- This plate carries a bought encoder on the rear of a servomotor and closes the housing behind it.
- Datum: the face against which the encoder's flange rests; distances run toward the motor.
- Encoder: pilot 50 mm, 3 long; collar 58 mm. Four clamps hold it, each with an M3 screw 32.5 from the axis, at 28 degrees and every 90 from there.
- Sensor housing: joint face at 5, bore 52 mm, outline 70 mm square with 13 mm corner notches.
- Four M3 screws come from the encoder's side, on a 58.5 mm circle at 45 degrees, and run on through that housing. The encoder's collar partly covers them.
- A coupling 16 mm across turns through the middle at 2,000 rpm.
- Both joints must keep out coolant splash.
- Load: the encoder's 0.2 kg and its lead. Yearly need: 300.

Encoder and motor must share one axis, so this is a turned part: 6061, with the encoder's recess on one side and the motor's spigot on the other, then milled to the neighbour's outline.

The recess is 50 mm across and 3.1 deep. The 3 mm pilot stops 0.1 short of its floor, so the collar always seats on the outer face. An O-ring groove 1.05 deep lies in the floor; with the 0.1 gap it squeezes a 1.5 mm cord to 1.15. A 22 mm opening clears the coupling by 3 mm all round and leaves room for that groove.

The spigot is 51.96 mm across, 6 long, with its own O-ring. It is hollowed to 46 mm.

The through screws are countersunk, because a standing head would hold the encoder's collar off its seat. The clamps' M3 threads run right through the 5 mm plate.

CAD program (build123d, mm):

```python
"""Encoder mount."""

from math import cos, radians, sin
from build123d import *

EDGE = 0.5  # lead-in chamfer
BREAK = 0.3  # chamfer in the recess and the bores
SLIP = 0.04
CLEARANCE = {2: 2.2, 2.5: 2.7, 3: 3.4, 4: 4.5, 5: 5.5}  # holes for screws, ISO 273
CORNERS = (45, 135, 225, 315)
CORD_GROOVE_W = 2
CORD_SQUEEZED = 1.15
FACE_SEAL_D, PILOT_GAP = 36.5, 0.1  # middle of the O-ring under the encoder's pilot, and the gap there
FACE_GROOVE = (FACE_SEAL_D - 2.2, FACE_SEAL_D + 2.2, CORD_SQUEEZED - PILOT_GAP)  # bore, outside, depth


def polar(radius, angle):
    return radius * cos(radians(angle)), radius * sin(radians(angle))


def lands(start, *rows, bore=False, edge=EDGE):
    """Half profile (radius, z) of stepped diameters with chamfered edges; a row is (diameter, z of its end)."""
    way, points = (1 if bore else -1), []
    for k, (d, end) in enumerate(rows):
        steps = [way * (rows[n][0] - d) / 2 if 0 <= n < len(rows) else d for n in (k - 1, k + 1)]
        first, last = (round(max(min(edge, 0.3 * step, 0.3 * (end - start)), 0), 2) for step in steps)
        points += [(d / 2 + way * first, start)] * bool(first) + [(d / 2, start + first), (d / 2, end - last)]
        points += [(d / 2 + way * last, end)] * bool(last)
        start = end
    return points


SQUARE = 70
ROUND = 3
FLUTE_AT, FLUTE_R = 22, 5
MOUNT_L = 5
SPIGOT_D = 52
SPIGOT_L = 6
TIE_HOLES = [polar(29.25, a) for a in CORNERS]
ENCODER_PILOT_D = 50
ENCODER_PILOT_L = 3
CLAMP_ANGLES = (28, 118, 208, 298)
CLAMP_HOLES = [polar(32.5, a) for a in CLAMP_ANGLES]
M3_SINK_D = 2.24 * 3
SPIGOT_FIT, SPIGOT_GROOVE_D = SPIGOT_D - SLIP, SPIGOT_D - 2 * CORD_SQUEEZED
MOUNT_OUT = lands(0, (84, MOUNT_L), (SPIGOT_FIT, MOUNT_L + SPIGOT_L))
MOUNT_IN = lands(0, (ENCODER_PILOT_D, ENCODER_PILOT_L + PILOT_GAP), (22, 7), (46, MOUNT_L + SPIGOT_L), bore=True, edge=BREAK)
MOUNT_GROOVE = (SPIGOT_GROOVE_D, MOUNT_L + (SPIGOT_L - CORD_GROOVE_W) / 2, CORD_GROOVE_W)


def half_section(outside, inside=None):
    """What lies between two profiles, to be revolved about z."""
    inside = inside or [(0, outside[0][1]), (0, outside[-1][1])]
    with BuildSketch(Plane.XZ) as section:
        Polygon(*outside, *inside[::-1], align=None)
    return section.sketch


def ring_section(bore, outside, width, start=0, edge=0):
    return half_section(lands(start, (outside, start + width), edge=edge), lands(start, (bore, start + width), bore=True, edge=edge))


def groove_section(groove, open_to):
    d, start, width = groove
    return ring_section(min(d, open_to), max(d, open_to), width, start)


def fluted_outline():
    with BuildSketch() as outline:
        Rectangle(SQUARE, SQUARE)
        with GridLocations(2 * FLUTE_AT + SQUARE / 2, 2 * FLUTE_AT + SQUARE / 2, 2, 2):
            RectangleRounded(SQUARE / 2, SQUARE / 2, FLUTE_R, mode=Mode.SUBTRACT)
        fillet([v for v in outline.vertices() if max(abs(v.X), abs(v.Y)) > SQUARE / 2 - 1], ROUND)
    return outline.sketch


with BuildPart() as mount:
    revolve(half_section(MOUNT_OUT, MOUNT_IN), Axis.Z)
    extrude(fluted_outline(), SQUARE, both=True, mode=Mode.INTERSECT)
    revolve(groove_section(MOUNT_GROOVE, SPIGOT_D), Axis.Z, mode=Mode.SUBTRACT)
    revolve(ring_section(*FACE_GROOVE, ENCODER_PILOT_L + PILOT_GAP), Axis.Z, mode=Mode.SUBTRACT)
    with Locations(*CLAMP_HOLES):
        Hole(3 / 2, SQUARE)
    with Locations(-Plane.XY):
        with Locations(*TIE_HOLES):
            CounterSinkHole(CLEARANCE[3] / 2, M3_SINK_D / 2, counter_sink_angle=90)

result = mount.part
```
